On top of a wafer robot's turning turret we need a part that carries the arm's shoulder bearing and a pulley that stands still relative to the turret. It rides on the lift, so weight counts.

Datum is the turret tube's upper end, z up. The tube is 150 mm outside and 144 mm inside, with radial M3 screws at z -6, at 55°, 125°, 235° and 305°. The bearing, 50 x 80 x 16 mm, has its inner ring at z 10 to 26. The arm turns with the outer ring, and its underside is at z 10. The pulley clamps the inner ring from above; it has a centring recess 50 mm across and 2 mm deep, and six M3 screws on a 41 mm circle. A 30 mm drive shaft turns in the middle.

If the fork jams, the shoulder drive's peak of 56 N m reaches this part through the pulley. Clean room, 60 a year.

Tube, bearing and pulley must share one axis, so they all locate on one turned piece. Aluminium 6061-T6 keeps the load on the lift small; it is anodised.

A spigot of 143.96 mm enters the tube by 12 mm and takes the four radial screws. An 8 mm rim as wide as the tube rests on its end. Above the rim a step 57 mm across and 2 mm high supports the inner ring alone and keeps the turning arm 2 mm off the rim.

The journal is 50.01 mm, so the bearing sits without play. Its last 2 mm are 49.96 mm, where the pulley slips on and is centred. This pilot is as high as the pulley's recess is deep, and the bearing's ring may be up to 0.12 mm narrower than 16 mm: with a journal as long as the ring is wide, the pulley could land on the pilot, or its 50 mm recess on the end of the 50.01 mm journal, and leave the ring unclamped. So the journal is 0.5 mm shorter: it ends at z 25.5, and the pilot at z 27.5. The pulley clears both by at least 0.5 - 0.12 = 0.38 mm.

The bore is 32 mm, 1 mm clear of the shaft all round. That leaves a 9 mm wall, with the six M3 threads in its middle, 12 mm deep. In a jam each of those screws takes 56 000 / (6 x 20.5) = 455 N.

The part in CadQuery (millimetres):

```python
"""Turret head. Its boss carries the shoulder bearing and centres the standing pulley."""

import cadquery as cq

PILOT_H = 2
TURRET_D = 150
TURRET_BORE = 144
TURRET_TOP = 800
SPIGOT = 12
TURRET_SCREWS = (55, 125, 235, 305)  # degrees, as in the tube
UPPER_Z = 810
SHOULDER_PULLEY_PCD = 41
SHAFT_D = 30
SLIP = 0.04
TIGHT = 0.01
LEAD_IN = 0.5
RING_RELIEF = 0.5  # the journal ends so far below the ring's top, so that the pulley clamps the ring
BEARINGS = {"625": (5, 16, 5), "6000": (10, 26, 8), "6001": (12, 28, 8), "6004": (20, 42, 12), "6010": (50, 80, 16), "6202": (15, 35, 11)}

journal, _, width = BEARINGS["6010"]
seat = UPPER_Z - TURRET_TOP

head = (
    cq.Workplane("XY", origin=(0, 0, -SPIGOT))
    .circle((TURRET_BORE - SLIP) / 2)
    .extrude(SPIGOT)
    .faces("<Z")
    .edges()
    .chamfer(LEAD_IN)
    .faces(">Z")
    .workplane()
    .circle(TURRET_D / 2)
    .extrude(seat - 2)
    .faces(">Z")
    .edges()
    .chamfer(LEAD_IN)
    .faces(">Z")
    .workplane()
    .circle(57 / 2)
    .extrude(2)
    .faces(">Z")
    .workplane()
    .circle((journal + TIGHT) / 2)
    .extrude(width - RING_RELIEF)
    .faces(">Z")
    .workplane()
    .circle((journal - SLIP) / 2)
    .extrude(PILOT_H)
    .faces(">Z")
    .edges()
    .chamfer(LEAD_IN)
    .faces(">Z")
    .workplane()
    .hole(SHAFT_D + 2)
)

for angle in TURRET_SCREWS:
    screw = cq.Workplane("YZ", origin=(TURRET_BORE / 2, 0, -SPIGOT / 2)).circle(3 / 2).extrude(-9)
    head = head.cut(screw.rotate((0, 0, 0), (0, 0, 1), angle))

head = (
    head.faces(">Z")
    .workplane(origin=(0, 0, 0))
    .polarArray(SHOULDER_PULLEY_PCD / 2, 0, 360, 6)
    .hole(3, 12)
)

result = head
```
